The tail cone of our unmanned aircraft is held on against a 40 N spring, and must come off when a servo turns. You design what the servo turns.

Take the servo's shaft as the datum; it points aft. Two nylon tongues of the cone run forward past it, one above and one below. Their inner faces are 54 mm from the shaft. Each has a notch 4.2 mm wide, open toward the shaft, that reaches out to 61 mm and begins 0.2 mm forward of the servo arm's aft face. The spring pulls both tongues aft. So does the launch: the catapult's catch lets go all at once, and 5 kN start the aircraft's 23 kg and a carriage of about 6 kg, which is up to 18 g. The cone with its parachute weighs about 1.1 kg.

The servo gives 0.7 N m, briefly 1.5, and turns 70 degrees to release. Its arm takes an M3 screw on the shaft and a 2 mm drive pin 20 mm from it. With no power, a 4 mm rod pushed in from the side, 44 mm below the shaft, must open the latch too. 150 a year, outdoors.

One hook would take all 40 N on one side and tilt the servo's shaft. A bar with two equal ends shares the load, 20 N each, and the shaft sees no tilt.

The bar is 120 mm long, so its ends lap 6 mm into the tongues. It is 3 mm thick in notches of 4.2, which leaves play for the cone to seat. Friction at 57 mm is about 40 x 0.3 x 0.057 = 0.68 N m, within the servo's rated torque.

The tongues bend it aft. It is therefore 18 mm wide at the shaft and tapers to 10 at the tips. At the screw hole 20 N x 57 mm on 22.2 mm³ makes 51 MPa from the spring alone. The launch adds 1.1 kg x 172 m/s², about 190 N, and up to twice that because it comes all at once. Each end then takes up to 210 N, which makes 540 MPa; 7075-T6 yields at about 500, so the bar as drawn can stay bent after a launch. It must be 24 mm wide at the shaft: that gives 31.2 mm³ and 384 MPa. The screw leads the same 420 N into the servo's shaft, so the servo's axial rating must be checked before it is bought.

Flat sheet suits the laser. Only the drive pin's hole is reamed, for a press fit, since it passes the torque. The plain side edge of the lower half gives the emergency rod something to push on.

The model, in build123d:

```python
"""Cone latch. A bar whose two ends share the load, so that it doesn't tilt the servo's shaft."""

from build123d import *

CUT = Mode.SUBTRACT
PRESS = 0.01  # of the drive pin in its hole
CONE_LATCH_R = 60
SERVO_ARM = 20


def outline(corners):
    """A face through corners (u, v) or (u, v, radius); one corner alone is a circle (u, v, diameter)."""
    if len(corners) == 1:
        return Face(Wire.make_circle(corners[0][2] / 2, Plane((*corners[0][:2], 0))))
    face = Face(Wire.make_polygon([(c[0], c[1], 0) for c in corners]))
    for c in corners:
        if len(c) > 2 and c[2]:
            face = face.fillet_2d(c[2], [face.vertices().sort_by_distance((c[0], c[1], 0))[0]])
    return face


def plate(edge, thick, holes=(), windows=(), both=False):
    """A flat piece from z = 0 (or about it): an outline or a face, less round holes (x, y, diameter) and windows."""
    with BuildSketch(mode=Mode.PRIVATE) as sketch:
        add(edge if isinstance(edge, Face) else outline(edge))
        for x, y, d in holes:
            with Locations((x, y)):
                Circle(d / 2, mode=CUT)
        for window in windows:
            add(outline(window), mode=CUT)
    extrude(sketch.sketch, thick / (1 + both), dir=(0, 0, 1), both=both)


def mirrored(corners):
    """A whole outline from its right half."""
    return [*corners, *[(-c[0], *c[1:]) for c in corners[::-1]]]


LATCH_HOLES = [(0, 0, 3.2), (0, SERVO_ARM, 2 - PRESS)]

with BuildPart() as part:
    plate(mirrored([(5, -CONE_LATCH_R, 3), (9, 0), (5, CONE_LATCH_R, 3)]), 3, holes=LATCH_HOLES)

result = part.part
```
